A benchtop mask aligner for laboratories must show its maker, serial number and electrical rating where an inspector can read them without moving the machine.

- It lies on the flat, painted top of a cast iron base. Datum: the middle of four M2 tapped holes at x ±32 and y ±19.5 mm.
- The M2 screws have pan heads 4 mm across.
- The base's rounded front edge begins 47.5 mm in front of the datum. The foot of a console begins 83 mm behind it.
- It carries no load, but it is wiped with isopropanol and must have no corner that catches the cloth.
- 30 are needed a year.

This is a flat label on four given screws, so only its outline, thickness and marking are open. I make it 70 x 45 mm. That puts the hole centres 3 mm from the edges, so the 4 mm screw heads end 1 mm inside the plate and the middle stays free for text.

The sheet is 0.5 mm aluminium 5052-H32. The base's flat top backs it everywhere, so it needs no stiffness of its own. The holes are 2.4 mm, which gives each M2 screw 0.4 mm of play for small errors in the drilled casting. The corners have a 1 mm radius for the cleaning cloth.

Laser cutting makes outline and holes in one pass, and 30 a year would not repay a blanking tool. The plate is anodised dark grey, which stands up to isopropanol. A blank plate would show nothing of what it must, and isopropanol can wipe off printed ink. So maker, serial number and electrical rating are laser-marked into the anodised top face before the plate is fitted. The laser bleaches the dye, which leaves light letters on the dark grey and no edge for the cloth. The capitals are 3 mm high and the lines 6 mm apart. Five lines then take 27 mm of the 35 mm between the upper and lower screw heads. The serial number changes from plate to plate, which a laser does without new tooling.

CAD program (CadQuery, mm):

```python
"""Rating plate."""

import cadquery as cq

CLEAR = {2: 2.4, 2.5: 2.9, 3: 3.4, 4: 4.5, 5: 5.5, 6: 6.6, 8: 9}  # ISO 273 medium

RATING_PLATE = (70, 45, 0.5)
RATING_SCREWS = [(x, y) for x in (-32, 32) for y in (-19.5, 19.5)]

# After anodising, maker, serial number and electrical rating are laser-marked into the top face; that changes no shape
length, width, thick = RATING_PLATE
plate = (
    cq.Workplane("XY")
    .box(length, width, thick, centered=(True, True, False))
    .edges("|Z")
    .fillet(1)
    .faces(">Z")
    .workplane(origin=(0, 0, thick))
    .pushPoints(RATING_SCREWS)
    .hole(CLEAR[2])
)

result = plate
```
